The job is the upper surface of a survey drone's starboard outer wing panel. Distances run outward from the joint with the inner panel and rearward from the leading edge at that joint.

The section is NACA 2415. The chord falls from 337 mm at the joint to 188 mm at 1,148 mm out, where a tip is fitted and the leading edge lies 85 mm further aft. The panel rises from the joint at 1.7°. Ribs stand at 3, 175, 355, 500, 640, 780, 925, 1,068 and 1,146 mm; a tube through them carries the bending, four stringers back this surface, and the lower skin meets it at nose and tail. A 700 mm aileron, centred 710 mm out, hinges 55 mm ahead of the trailing edge. Two latches, 50 and 243 mm back, each take M3 screws 20 and 30 mm out, which thread into plates bonded inside the skin. Air load is about 1.1 kPa at 3 g, in sun and rain. One per aircraft, 100 aircraft a year.

A tube inside the panel carries the bending, so the skin's work is to keep the section true and take air load to the ribs. I vacuum-form it in ASA, which weathers well, in a hollow tool that leaves the outer face accurate. It is painted white to stay cooler in the sun.

The nominal wall is 1.15 mm, and 1.3 mm round the nose, where handling hurts most. The trailing edge is cut back 3.5 mm to a land that can be glued and will not chip.

At the joint the skin stops 1.5 mm short. The panel leans up by 1.7°, which swings its highest point, 32 mm above the chord line, inboard by almost 1 mm; a skin cut flush would foul its neighbour.

The aileron's notch is 704 mm long, giving 2 mm at each end, and starts 0.6 mm ahead of the hinge axis. Its corners have a 2 mm radius, so that cracks do not start there. Four 3.4 mm holes take the latch screws.

The model, in FreeCAD:

```python
"""Starboard outer upper skin: x = 0 is the joint and outboard is -x; y runs aft from 115 mm behind the leading edge at the joint, z up from the chord line."""

import math
import FreeCAD as App
import Part
from FreeCAD import Vector

RIM = 0.09
CLEAR = {3: 3.4}  # ISO 273 medium
TOP_WALL = 1.15
NOSE_WALL = 1.3
ROOT_X, JOINT_X, OUTER_SPAN, DIHEDRAL = 135, 690, 1148, 1.7
ROOT_SECTION, JOINT_SECTION, END_SECTION, WING_FOIL = (-155, 380), (-115, 337), (-30, 188), (0.15, 0.02)
# x0, nose0, chord0, x1, nose1, chord1, thick, camber
INNER = (ROOT_X, *ROOT_SECTION, JOINT_X, *JOINT_SECTION, *WING_FOIL)
OUTER = (0, *JOINT_SECTION, OUTER_SPAN, *END_SECTION, *WING_FOIL)
KINK_SEAM = 1.5
BLUNT = 3.5
JOINT_LATCH_Y = (-65, 128)
AILERON_LENGTH, AILERON_CHORD = 700, 55
AILERON_X = 710
HINGE_GAP = 0.6
LATCH_SCREWS = (-30, -20)
LATCH_SEAT = -25
KEEPER_SEAT = 14
OUTER_WING = App.Placement(Vector(JOINT_X, 0, 0), App.Rotation(Vector(0, 1, 0), -DIHEDRAL))


def station(panel, x):
    """Leading edge and chord at x."""
    x0, nose0, chord0, x1, nose1, chord1 = panel[:6]
    t = (x - x0) / (x1 - x0)
    return nose0 + t * (nose1 - nose0), chord0 + t * (chord1 - chord0)


def ordinate(panel, s):
    """NACA four-digit section: the height of the upper face, as a part of the chord."""
    thick, camber = panel[6:]
    half = 5 * thick * (0.2969 * math.sqrt(s) - 0.126 * s - 0.3516 * s ** 2 + 0.2843 * s ** 3 - 0.1036 * s ** 4)
    mean = camber * (1 - ((s - 0.4) / (0.4 if s < 0.4 else 0.6)) ** 2)
    return mean + half


def height(panel, x, y):
    nose, chord = station(panel, x)
    return chord * ordinate(panel, min(max((y - nose) / chord, 0), 1))


def on_panel(panel, x, y):
    """The point of a panel's upper face over x and y, and the outward normal there."""
    rise = [height(panel, x + a, y + b) - height(panel, x - a, y - b) for a, b in ((0.5, 0), (0, 0.5))]
    return Vector(x, y, height(panel, x, y)), Vector(-rise[0], -rise[1], 1).normalize()


def foil_points(panel, x, inset=0, stop=None, nose_extra=0):
    """The upper face of the section at x, moved in by inset and round the nose by nose_extra more, as far as the chord plane or y = stop."""
    nose, chord = station(panel, x)

    def point(u):
        deep = inset + nose_extra * min(max(2 - 4.5 * u, 0), 1)
        if u == 0:
            return Vector(x, nose + deep, 0)
        a, p, b = [Vector(x, nose + chord * v * v, chord * ordinate(panel, v * v)) for v in (max(u - 1e-4, 0), u, u + 1e-4)]
        way = (b - a).normalize()
        return p + Vector(0, way.z, -way.y) * deep

    low, high = 0.0, 1.0
    for _ in range(31):
        middle = (low + high) / 2
        p = point(middle)
        if p.z > 0 and (stop is None or p.y < stop):
            low = middle
        else:
            high = middle
    points = [point(low * k / 14) for k in range(15)]
    if stop is None:
        points[-1] = Vector(x, points[-1].y, 0)
    return points


def foil_edge(points):
    curve = Part.BSplineCurve()
    curve.interpolate(Points=points, Parameters=[float(k) for k in range(len(points))])
    return curve.toShape()


def panel_skin(panel, x0, x1, wall):
    def outline(x):
        outer = foil_points(panel, x, stop=sum(station(panel, x)) - BLUNT)
        inner = foil_points(panel, x, wall, nose_extra=NOSE_WALL - wall)
        land = Vector(x, outer[-1].y, RIM)
        outer[0] = Vector(x, outer[0].y, RIM)
        inner[0] = Vector(x, inner[0].y, RIM)
        inner[-1] = Vector(x, inner[-1].y, RIM)
        return Part.Wire([
            foil_edge(outer),
            Part.makeLine(outer[-1], land),
            Part.makeLine(land, inner[-1]),
            foil_edge(inner[::-1]),
            Part.makeLine(inner[0], outer[0]),
        ])

    return Part.makeLoft([outline(x0), outline(x1)], True, True)


def bore(at, along, d, before, after):
    """A round cutter through the point at."""
    return Part.makeCylinder(d / 2, before + after, at - along * before, along)


def latch_holes():
    """Cutters for the screw holes under the latches, which lie flat on the skin and point at their keepers."""
    holes = []
    for y in JOINT_LATCH_Y:
        base, normal = on_panel(OUTER, -LATCH_SEAT, y)
        keeper = OUTER_WING.inverse().multVec(on_panel(INNER, JOINT_X - KEEPER_SEAT, y)[0])
        reach = keeper - base
        along = (reach - normal * reach.dot(normal)).normalize()
        for x in LATCH_SCREWS:
            holes.append(bore(base + along * (x - LATCH_SEAT), normal, CLEAR[3], 6, 6))
    return holes


def hinge_place(panel, chord, x):
    """x runs along the hinge, y aft."""
    x0, nose0, chord0, x1, nose1, chord1 = panel[:6]
    sweep = math.degrees(math.atan((nose1 + chord1 - nose0 - chord0) / (x1 - x0)))
    return App.Placement(Vector(x, sum(station(panel, x)) - chord, 0), App.Rotation(Vector(0, 0, 1), sweep))


def surface_notch(hinge, length):
    width = length + 4
    notch = Part.makeBox(width, 80, 120, Vector(-width / 2, -40, -60))
    notch = notch.makeFillet(2, [e for e in notch.Edges if e.BoundBox.ZLength > 100])
    notch.Placement = hinge * App.Placement(Vector(0, 40 - HINGE_GAP, 0), App.Rotation())
    return notch


AILERON_HINGE = hinge_place(OUTER, AILERON_CHORD, AILERON_X)

skin = panel_skin(OUTER, KINK_SEAM, OUTER_SPAN - 0.2, TOP_WALL)
skin = skin.cut(surface_notch(AILERON_HINGE, AILERON_LENGTH))
for hole in latch_holes():
    skin = skin.cut(hole)

result = skin.mirror(Vector(0, 0, 0), Vector(1, 0, 0))
Part.show(result)
```
